Design the far half of an air clamp's head, 1,500 a year, for welding shops. Datum: cylinder axis, head's foot, parting plane; x rear, y outward, z up, mm.

- Near half: M4 threads at x,z (-30,87.5), (15.8,85), (-18,54.8), (-22,17); 4 mm dowels (17.5,79), (-22.5,7).
- Flange: 20.94 pilot, 3 high; M4 screws x±21.5, y13.
- Piston rod with lock block, in through the foot: x-6.5 to 14.4, y≤6.5. The fork above it, x±7, y≤7, carries the roller and strikes the release pin.
- Shaft (-19.5,69): 14 mm bush with flange y7.5–8.5, 19x3 seal, 0–105° scale; crank sweeps 24.5 mm, y≤8.
- Roller Ø16, y7.25–13.25, axis x0, z45–87.7; behind it a 2.4 mm steel strip, z35.5–95.5, thrust 2.1 kN.
- Release pin on the axis: 5 mm shank, 14 mm collar striking up at z98.2, 0.9 kN on this half.
- Sensor finger: x15.3–20.3, y≤8.3, z≤73.5, reaching back to x27 below z19.8; M4 screw x27, y12.5, z18.5.
- Fixture: M5 at x±22.5, y12.5, z28.5 and 46.5; 4 H7 dowel at z37.5.
- Optional lever: 8 mm hole (-12.5,37.5).
- Arm sweeps past at y17.5.

The half carries precise seats on five sides, so I mill it from 6061-T6 and anodise it. At 1,500 a year a casting die would save little, because the seats would still be machined.

It is 17 mm thick, which clears the arm by 0.5 mm. The linkage room is 8.5 mm deep, which clears the crank and seats the bush's flange. The roller's groove goes to 13.5 mm and leaves a 3.5 mm wall. Bevelled corners at the groove's rear form lips that hold both ends of the steel strip.

The roof over the release pin is 2.8 mm thick and ends at the parting, so it hangs from the outer wall like a bracket. A 1.5 mm fillet at its root spreads the blow.

Pockets up to 15 mm deep save weight. The four M4 screw heads sink into 7.5 mm counterbores, clear of the arm. Dowel holes of 4.02 mm slide over the pins, so the half lifts off for service.

The model, in CadQuery:

```python
"""Far shell. Its origin is the brief's datum, but the constants and outlines give heights above the cylinder's foot, 82 mm lower (HEAD_Z)."""

import cadquery as cq
from math import cos, radians, sin, sqrt, tan


class Blind:
    """A blind hole: tapped or reamed to d and depth, over a drilled core; lead is the chamfer at its mouth."""

    def __init__(self, d, depth, core, core_depth, lead=0.3, pitch=0, point=140):
        self.d, self.depth = d, depth
        self.core, self.core_depth = core, core_depth
        self.lead, self.pitch, self.point = lead, pitch, point

    @property
    def tip(self):
        return self.core_depth + self.core / 2 / tan(radians(self.point / 2))


WIDTH = 34  # cylinder, flange, head and sensor, along the shaft
HALF = WIDTH / 2
LEAD = 0.4  # lead-in chamfer of seats and spigots
M4_CLEAR = 4.5
CYL_HEIGHT = 74.5
CORNER_Y = 13
FLANGE_T = 7.5
HEAD_Z = CYL_HEIGHT + FLANGE_T
FLANGE_SCREWS = [(x, y) for x in (-21.5, 21.5) for y in (-CORNER_Y, CORNER_Y)]
PILOT_SEAT_D, PILOT_H = 21, 3  # centres the head
TOP, FRONT_X, BODY_X = 183, -35, 27
MOUNT_X, MOUNT_LOW, MOUNT_HIGH = 22.5, 105, 134
BACK_Z, BACK_SLOPE, CHIN_SLOPE = 146.5, 15, 30
TOP_R, CHIN_R = 14, 30
MOUNT_Y, MOUNT_Z, MOUNT_PITCH = 12.5, (MOUNT_LOW + MOUNT_HIGH) / 2, 18
MOUNT_ROWS = (MOUNT_Z - MOUNT_PITCH / 2, MOUNT_Z + MOUNT_PITCH / 2)
MOUNT_THREAD = Blind(5, 9, 4.2, 10.5, 0.3, 0.8)  # the front face has the same pattern
MOUNT_DOWEL = Blind(4, 4.4, 3.8, 5, 0.2, point=180)  # 4 H7
FLANGE_THREAD = Blind(4, 9.8, 3.3, 11, 0.3, 0.7)
SENSOR_THREAD = Blind(4, 7.1, 3.3, 8.2, 0.3, 0.7, 180)
SHAFT_X, SHAFT_Z = -19.5, 151
RING = (12, 19, 3)  # shaft sealing ring
SHAFT_BUSH = (12, 14, 6)
TICK_IN, TICK_SHORT, TICK_LONG, TICK_W, TICK_DEPTH, TICK_STEP = 13, 21.5, 25.5, 0.5, 0.22, 5
LEVER_X, LEVER_Z = -12.5, MOUNT_Z
LEVER_D = 8  # for the optional hand lever
ROOM = 8.5  # depth of the linkage room in each shell
DEEP, LIGHT = 13.5, 15  # depths of the roller groove and the pocket above the shaft, and of the other two pockets
POCKET_DEPTHS = (DEEP, LIGHT, LIGHT, DEEP)
WALL, POCKET_R = 2.7, 3
ROOM_FRONT, ROOM_REAR, ROOM_NECK = -18.5, 20.7, 12
ROOM_FLOOR, WINDOW_TOP, FINGER_ROOF = HEAD_Z + PILOT_H, 102, 157.3
BROW_X, BROW_LOW = -26.5, 159.5  # the thick wall before the closed crank
PILOT_SEAT_H = PILOT_H + 0.5
SHELL_SCREWS = [(-30, 169.5), (15.8, 167), (-18, 136.8), (-22, 99)]  # from the far side
SCREW_BOSS = 3.6
COUNTERBORE_D, COUNTERBORE_DEPTH = 7.5, 4.4  # ISO 4762 M4
SHELL_DOWELS = [(17.5, 161), (-22.5, 89)]
DOWEL_HOLE = Blind(4.02, 6.2, 3.8, 6.8)  # far shell, sliding
OPENING = 105
CRANK, LINK, OVER_CENTRE = 18, -SHAFT_X, 2
KNEE_Z = SHAFT_Z + CRANK
PIN_Z = KNEE_Z + LINK * sin(radians(OVER_CENTRE))


def travel(angle):
    """How far the fork has come down when the shaft has opened by this angle."""
    x, z = SHAFT_X + CRANK * sin(radians(angle)), SHAFT_Z + CRANK * cos(radians(angle))
    return PIN_Z - z + sqrt(LINK**2 - x**2)


STROKE = travel(OPENING)
ROLLER_D = 16
FORK_TOP = 8
TRACK_T = 2.4
TRACK_GRIP = 0.03
TRACK_X = ROLLER_D / 2
GROOVE_FRONT, GROOVE_REAR = -TRACK_X - 0.1, TRACK_X + TRACK_T
GROOVE_LOW, GROOVE_HIGH = PIN_Z - STROKE - TRACK_X - 1.5, PIN_Z + TRACK_X + 0.5
GROOVE_R, GROOVE_BEVEL = 7.5, 7  # the bevelled rear corners are the lips that hold the track's ends
TRACK_LOW, TRACK_HIGH = GROOVE_LOW, GROOVE_HIGH - 0.7
STOP_Z = PIN_Z + FORK_TOP
RELEASE_HOLE = 5.2
RELEASE_COLLAR = (14, 2.5)  # the fork's hard stop; it shuts the hole from below while the clamp is closed
ROOF = STOP_Z + RELEASE_COLLAR[1]
ROOF_ROOT = 1.5  # fillet between the roof and the floor of the linkage room
SENSOR_SCREW_Z = 26  # above the flange's foot, which lies 7.5 mm below the head's


def outline(corners):
    """A flat closed wire through corners (x, y) or (x, y, radius)."""
    face = cq.Face.makeFromWires(cq.Wire.makePolygon([cq.Vector(c[0], c[1], 0) for c in corners], close=True))
    for x, y, r in (c for c in corners if len(c) == 3):
        corner = min(face.Vertices(), key=lambda v: (v.Center() - cq.Vector(x, y, 0)).Length)
        face = face.fillet2D(r, [corner])
    return face.outerWire()


def turned(profile):
    """A solid about Z from its half section, corners (radius, z)."""
    return cq.Workplane("XZ").polyline(profile).close().revolve(360, (0, 0, 0), (0, 1, 0)).val()


def drilled(hole):
    """What a blind hole takes away, mouth on z = 0."""
    r, core = hole.d / 2, hole.core / 2
    steps = [(r, -hole.depth), (core, -hole.depth)] if r > core else []
    mouth = [(r + hole.lead, 0), (r, -hole.lead)] if hole.lead else [(r, 0)]
    return turned([(0, 0), *mouth, *steps, (core, -hole.core_depth), (0, -hole.tip)])


def lead_in(d, size=LEAD):
    """The chamfer at the mouth of a bore, mouth on z = 0."""
    return turned([(0, 0), (d / 2 + size, 0), (d / 2, -size), (0, -size)])


def facing(at, way):
    return cq.Location(cq.Plane(origin=at, normal=way))


PARTING = cq.Plane((0, 0, -HEAD_Z), (1, 0, 0), (0, -1, 0))
BACK_TOP_X = BODY_X - (TOP - BACK_Z) * tan(radians(BACK_SLOPE))
CHIN_Z = MOUNT_HIGH + (-BODY_X - FRONT_X) / tan(radians(CHIN_SLOPE))


def prism(wire, depth, start=0, taper=0):
    """An outline extruded from the parting plane, or from start below it, toward the outside."""
    return (
        cq.Workplane(PARTING)
        .workplane(offset=start)
        .placeSketch(cq.Sketch().face(wire))
        .extrude(depth, taper=taper)
    )


def mouth_lead_in(wire, past=0.3):
    """The chamfer round a pocket of this outline, mouth on the room's floor; it runs past the mouth, into the foot of a fillet beside it."""
    rim = wire.offset2D(LEAD + past)[0]
    return prism(rim, LEAD + past, start=ROOM - past, taper=45)


def head_outline():
    return outline([(-BODY_X, HEAD_Z), (BODY_X, HEAD_Z), (BODY_X, BACK_Z), (BACK_TOP_X, TOP, TOP_R), (FRONT_X, TOP, TOP_R),
                    (FRONT_X, CHIN_Z, CHIN_R), (-BODY_X, MOUNT_HIGH)])


def linkage_room(past=1):
    """Open at the bottom, where the cylinder's rod and lock block go in, and at the rear for the sensor."""
    r, nose = POCKET_R, FRONT_X + WALL
    chin_x, chin_z = SHELL_SCREWS[2]
    ledge = chin_z + SCREW_BOSS
    return outline([
        (0, HEAD_Z - past), (BODY_X + past, HEAD_Z - past), (BODY_X + past, WINDOW_TOP), (ROOM_REAR, WINDOW_TOP, 1), (ROOM_REAR, FINGER_ROOF, 2.6),
        (ROOM_NECK, FINGER_ROOF, r), (ROOM_NECK, ROOF - ROOF_ROOT, r), (BROW_X, ROOF - ROOF_ROOT, r), (BROW_X, BROW_LOW, 1),
        (nose, BROW_LOW, r), (nose, CHIN_Z + 1, 2 * r), (nose + (CHIN_Z + 1 - ledge) * tan(radians(CHIN_SLOPE)), ledge, 2 * r),
        (chin_x + SCREW_BOSS, ledge, r), (chin_x + SCREW_BOSS, MOUNT_HIGH - 1, r), (ROOM_FRONT, MOUNT_HIGH - 5, r),
        (ROOM_FRONT, ROOM_FLOOR, r), (0, ROOM_FLOOR)])


def roof_pocket():
    """The top of the linkage room. Its floor runs into the roof with a fillet, since the roof takes the fork's blow.."""
    r = POCKET_R
    return outline([(BROW_X, KNEE_Z, r), (ROOM_NECK, KNEE_Z, r), (ROOM_NECK, ROOF, r), (BROW_X, ROOF, r)])


def roller_groove():
    r, b = POCKET_R, GROOVE_BEVEL
    return outline([(GROOVE_FRONT, GROOVE_LOW, GROOVE_R), (GROOVE_REAR - b, GROOVE_LOW, r), (GROOVE_REAR, GROOVE_LOW + b, r),
                    (GROOVE_REAR, GROOVE_HIGH - b, r), (GROOVE_REAR - b, GROOVE_HIGH, r), (GROOVE_FRONT, GROOVE_HIGH, GROOVE_R)])


def track_seat():
    """Along the groove's rear wall, and on behind both lips, where it grips the track.."""
    width = TRACK_T - TRACK_GRIP
    return (
        cq.Workplane("XY")
        .center(GROOVE_REAR - width / 2, (TRACK_LOW + TRACK_HIGH) / 2)
        .slot2D(TRACK_HIGH - TRACK_LOW + width, width, 90)
        .val()
    )


def deep_pockets():
    """The roller groove, then three pockets that save weight.."""
    r, low, neck, wide = POCKET_R, MOUNT_LOW + 1, ROOM, 13.5
    rib, left, right = GROOVE_LOW - TRACK_T / 2 - WALL, GROOVE_FRONT - WALL, GROOVE_REAR + WALL
    return [
        roller_groove(),
        outline([(-wide, ROOM_FLOOR, r), (wide, ROOM_FLOOR, r), (wide, low, r), (neck, low, 1), (neck, rib, r), (-neck, rib, r), (-neck, low, 1), (-wide, low, r)]),
        outline([(right, MOUNT_HIGH, r), (ROOM_REAR - 0.5, MOUNT_HIGH, r), (ROOM_REAR - 0.5, FINGER_ROOF - 0.5, r), (right, FINGER_ROOF - 0.5, r)]),
        outline([(-25, SHAFT_Z + 11, r), (left, SHAFT_Z + 11, r), (left, STOP_Z, r), (-25, STOP_Z, r)])]


TICKS = [(angle, TICK_SHORT if angle % (3 * TICK_STEP) else TICK_LONG) for angle in range(0, OPENING + 1, TICK_STEP)]


def tick(angle, reach):
    """A V-groove from TICK_IN out to reach, angle degrees from upright toward the rear, cut below z = 0."""
    return (
        cq.Workplane("XY")
        .transformed(rotate=(0, 0, 90 - angle))
        .center((TICK_IN + reach) / 2, 0)
        .slot2D(reach - TICK_IN + TICK_W, TICK_W)
        .extrude(-TICK_DEPTH, taper=45)
        .val()
    )


OUTSIDE = cq.Workplane(PARTING).workplane(offset=HALF)


def shell_blank():
    """What both shells have, drawn as the near one."""
    body = prism(head_outline(), HALF)
    body = body.cut(
        cq.Workplane(PARTING)
        .pushPoints([(-BODY_X, MOUNT_Z), (BODY_X, MOUNT_Z)])
        .rect(2 * (BODY_X - MOUNT_X), MOUNT_HIGH - MOUNT_LOW)
        .extrude(HALF)
    )
    body = body.cut(prism(linkage_room(), ROOM))
    body = body.cut(prism(roof_pocket(), ROOM).faces("<Y").edges().fillet(ROOF_ROOT))
    for pocket, depth in zip(deep_pockets(), POCKET_DEPTHS):
        body = body.cut(prism(pocket, depth))
    body = body.cut(prism(track_seat(), DEEP))
    for mouth in (roller_groove(), track_seat()):
        body = body.cut(mouth_lead_in(mouth))
    body = body.cut(
        cq.Workplane("XY", origin=(0, 0, TOP - HEAD_Z))
        .rect(RELEASE_HOLE, RELEASE_HOLE)
        .extrude(-(TOP - ROOF + 1))
    )

    body = (
        body.copyWorkplane(OUTSIDE)
        .pushPoints([(SHAFT_X, SHAFT_Z)])
        .cboreHole(SHAFT_BUSH[1], RING[1], RING[2], HALF)
    )
    dial = cq.Location(cq.Plane((SHAFT_X, -HALF, SHAFT_Z - HEAD_Z), (1, 0, 0), (0, -1, 0)))
    body = body.cut(lead_in(RING[1], 0.2).moved(dial))
    body = body.cut(cq.Compound.makeCompound([tick(*mark) for mark in TICKS]).moved(dial))
    body = body.cut(lead_in(SHAFT_BUSH[1]).moved(facing((SHAFT_X, -ROOM, SHAFT_Z - HEAD_Z), (0, 1, 0))))
    body = (
        body.copyWorkplane(OUTSIDE)
        .pushPoints([(LEVER_X, LEVER_Z)])
        .cskHole(LEVER_D, LEVER_D + 2 * LEAD, 90, HALF)
    )

    body = body.cut(cq.Workplane("XY").circle(PILOT_SEAT_D / 2).extrude(PILOT_SEAT_H))
    body = body.cut(lead_in(PILOT_SEAT_D).moved(facing((0, 0, 0), (0, 0, -1))))
    for way in (-1, 1):
        for z in MOUNT_ROWS:
            body = body.cut(drilled(MOUNT_THREAD).moved(facing((way * MOUNT_X, -MOUNT_Y, z - HEAD_Z), (way, 0, 0))))
        body = body.cut(drilled(MOUNT_DOWEL).moved(facing((way * MOUNT_X, -MOUNT_Y, MOUNT_Z - HEAD_Z), (way, 0, 0))))
    body = body.cut(drilled(SENSOR_THREAD).moved(facing((BODY_X, -MOUNT_Y, SENSOR_SCREW_Z - FLANGE_T), (1, 0, 0))))
    for x, y in FLANGE_SCREWS:
        if y < 0:
            body = body.cut(drilled(FLANGE_THREAD).moved(facing((x, y, 0), (0, 0, -1))))
    return body


part = shell_blank()
for x, z in SHELL_DOWELS:
    part = part.cut(drilled(DOWEL_HOLE).moved(facing((x, 0, z - HEAD_Z), (0, 1, 0))))
part = (
    part.copyWorkplane(OUTSIDE)
    .pushPoints(SHELL_SCREWS)
    .cboreHole(M4_CLEAR, COUNTERBORE_D, COUNTERBORE_DEPTH, HALF)
)

result = part.mirror("XZ")
```
